Design the last gear of the drive that raises a toy robot's body. It must turn the body's hollow column through 100°.

Datum: the pivot, a fixed 3 mm steel shaft. Across the toy there is room from 0.1 to 7 mm. The driving pinion has module 1, 12 teeth, 20°, shifted out by 0.25 module. Its centre is 19 mm behind the pivot, 2° above level, and the reduction is 26:12.

With the body upright, the column stands above the pivot. Its end wall is at a height of 13 mm, with a slot from 0.3 to 4.9 mm across the toy. Inside, its two halves leave 6 mm from front to back, from 2 mm ahead of the pivot to 4 mm behind it. They close round whatever you put there, up to a height of 32 mm. As the body lies down, it turns forward.

A slipping clutch limits the torque to 0.9 N·m. Greased, indoor use. 200,000 a year.

At 0.9 N·m the teeth take 0.9/0.013 = 69 N. With sharp roots they would be 1.5 mm thick there and at worst take it 2.1 mm further out. Over a 6 mm face that is about 69 × 2.1/(6 × 1.5²/6) = 64 MPa before shocks. A root radius of 0.5 mm, which clears the pinion's tips, moves the worst section up to where they are 1.6 mm thick and take the force 1.8 mm further out. That leaves about 69 × 1.8/(6 × 1.6²/6) = 49 MPa before shocks, still too much for plain nylon or acetal over time, so I mould it in PA6-GF30.

Gear and arm are one piece. A tang of 4.2 x 5.8 mm rises to 32 mm and is held between the column's halves with 0.1 mm of play on each face. If it bears only at its tip, the force is 0.9/0.032 = 28 N. Bending where it leaves the gear is then 28 × 20.5/23.5 = 24 MPa.

The gear turns only 100°, so the teeth under the column never mesh. I leave them out there, down to the root circle, which makes room for the column's end. The other side keeps its full set.

One face is dished by 2.9 mm between rim and hub to even out the walls. The bore is 3.15 mm and runs on the fixed shaft.

Glass-filled nylon cracks first at sharp inside corners, which is the other reason for the radius at the tooth roots. At the tang's foot such a corner can double the 24 MPa. A radius of 1 mm at front and back holds it to about 1.6 times, 24 × 1.6 = 38 MPa, and clears the column's end wall by 1.1 mm.

The part in CadQuery (millimetres):

```python
"""Lift gear, with the pivot along z: x points to the toy's rear, y up and z across the toy."""

import math
import cadquery as cq

WALL = 2.0
RIB_DRAFT, ROUND_DRAFT = 0.6, 0.9
CLOSE_PLAY = 0.15
PIVOT = 3.0
LIFT_STAGES = [(1.0, 12, 26), (0.8, 10, 32), (0.5, 10, 44)]  # module, pinion, wheel; from the column back
LIFT_ANGLES = [2, -8, 26]  # each line of centres, degrees above level
SHIFT, BACKLASH = 0.25, 0.16  # of the module: pinions are shifted out and wheels in
COLUMN_Y = (-4, 1, 6)  # face, split, back


def polar(r, degrees):
    return (r * math.cos(math.radians(degrees)), r * math.sin(math.radians(degrees)))


def teeth(module, count, phase, z0, z1, shift=0.0):
    """An involute spur gear of 20 degrees about z, with a tooth at the angle phase."""
    pitch = module * count / 2
    base, root, tip = pitch * math.cos(math.radians(20)), pitch + module * (shift - 1.25), pitch + module * (shift + 1)

    def involute(r):
        a = math.acos(min(base / r, 1))
        return math.tan(a) - a

    def half(r):
        thickness = module * (math.pi / 2 + 2 * shift * math.tan(math.radians(20)) - BACKLASH / 2)
        return math.degrees(thickness / 2 / pitch + involute(pitch) - involute(r))

    def at(k, r, side):
        return polar(r, phase + k * 360 / count + side * half(r))

    middle = (base + tip) / 2
    outline = cq.Workplane("XY", origin=(0, 0, z0)).moveTo(*at(0, root, -1))
    for k in range(count):
        if k:
            outline = outline.lineTo(*at(k, root, -1))
        outline = (
            outline.lineTo(*at(k, base, -1))
            .threePointArc(at(k, middle, -1), at(k, tip, -1))
            .lineTo(*at(k, tip, 1))
            .threePointArc(at(k, middle, 1), at(k, base, 1))
            .lineTo(*at(k, root, 1))
        )
    return outline.close().extrude(z1 - z0)


module, _, count = LIFT_STAGES[0]
y0, y1 = COLUMN_Y[0] + WALL + 0.1, COLUMN_Y[2] - WALL - 0.1

gear = (
    teeth(module, count, LIFT_ANGLES[0] + 180 / count, 0.5, 6.5, -SHIFT)
    .edges("|Z")
    .filter(lambda e: math.hypot(e.Center().x, e.Center().y) < 12)
    .fillet(0.5)  # the tooth roots
)

# no teeth under the column
gap = [polar(r, LIFT_ANGLES[0] + k * 360 / count) for r, k in ((11.45, 8), (11.45, 6), (11.45, 4), (17, 4), (17, 8))]
gear = gear.cut(cq.Workplane("XY").polyline(gap).close().extrude(7))

# its foot runs out into the gear, with a radius at front and back
tang = [(y0, 11.1), (y0 - 2.5, 10.5), (y0 - 2.5, 9), (y1 + 2, 9), (y1 + 2, 9.6), (y1, 10.6), (y1, 32), (y0, 32)]
profile = (
    cq.Sketch()
    .polygon(tang + tang[:1])
    .vertices(cq.selectors.BoxSelector((y0 - 0.1, 10, -1), (y1 + 0.1, 33, 1)))
    .fillet(1)
)
# the column's halves grip it
gear = gear.union(cq.Workplane("XY", origin=(0, 0, 0.5)).placeSketch(profile).extrude(4.2, taper=RIB_DRAFT))

# a recess around the pivot's boss
slope = math.tan(math.radians(ROUND_DRAFT))
recess = (
    cq.Workplane("XZ")
    .polyline([
        (3.5 + 0.1 * slope, 6.6),
        (9.25, 6.6),
        (9.25 - 3 * math.tan(math.radians(3)), 3.6),
        (3.5 + 3.1 * slope, 3.6),
    ])
    .close()
    .revolve(360, (0, 0), (0, 1))
)
gear = gear.cut(recess)

# the pivot's bore, with a lead-in
bore = PIVOT + CLOSE_PLAY
gear = gear.faces(">Z").workplane(origin=(0, 0, 6.5)).cskHole(bore, bore + 0.6, 90)

result = gear
```
